Each robot has two cast covers over servo motors, and each cover needs a seal against washing jets, so 600 seals a year. The cover's flange is 260 mm wide and 318 mm long with 24 mm corner radii. From the motor's axis it reaches 130 mm to both sides and to one end, and 188 mm to the other. The room inside is 214 × 272 mm, with an even 23 mm land round it. Six M6 screws stand 120 mm to each side of the axis, at 70 mm towards the short end and at 30 and 130 mm towards the long one. Both faces are milled. Under one of the two covers, a 21 mm access hole for a screw cuts 9.6 mm into the outer edge of the face that the cover stands on, near the middle of the short end. Inside is purge air, at 0.25 bar at most; outside are warm water, detergent and some gear oil.

Two milled faces need only a thin seal: 2 mm sheet, squeezed to 1.6 mm, a fifth of its thickness. FKM stands the oil and warm water; the detergent itself has to be tried on it. A flat ring is cut from sheet without a mould.

The outline follows the flange, so its edge can be seen and checked all round. The window is 214 × 272 mm with 30 mm corner radii, which leaves the full 23 mm land on the sides and more at the corners. Beside the access hole only 23 − 9.6 = 13.4 mm of it bears on both faces. The six holes are 6.6 mm, and at least 6 mm of rubber remains on either side of each.

At 0.25 bar the air lifts the cover with 0.025 × 214 × 272 = 1,450 N, or 240 N a screw. The weak places are the two ends, which have no screws of their own and rely on the flange's stiffness. The weakest is the short end with the access hole, so a leak is to be looked for there first.

The model, in CadQuery:

```python
"""Hood gasket."""

import cadquery as cq

GASKET_SHEET = 2
CLEARANCE = {4: 4.5, 5: 5.5, 6: 6.6, 8: 9, 10: 11, 12: 13.5, 16: 17.5}

HOOD_HALF = 112
HOOD_BELLY = 170
HOOD_WALL = 5
HOOD_RIM = 18
HOOD_SCREWS = [(side * (HOOD_HALF + 8), v) for side in (-1, 1) for v in (-130, -30, 70)]

width = 2 * HOOD_HALF
height = HOOD_HALF + HOOD_BELLY
middle = (0, (HOOD_HALF - HOOD_BELLY) / 2)

window = (
    cq.Workplane("XY")
    .center(*middle)
    .rect(width - 2 * HOOD_WALL, height - 2 * HOOD_WALL)
    .extrude(GASKET_SHEET)
    .edges("|Z")
    .fillet(30)
)

holes = cq.Workplane("XY").pushPoints(HOOD_SCREWS).circle(CLEARANCE[6] / 2).extrude(GASKET_SHEET)

result = (
    cq.Workplane("XY")
    .center(*middle)
    .rect(width + 2 * HOOD_RIM, height + 2 * HOOD_RIM)
    .extrude(GASKET_SHEET)
    .edges("|Z")
    .fillet(24)
    .cut(window)
    .cut(holes)
)
```
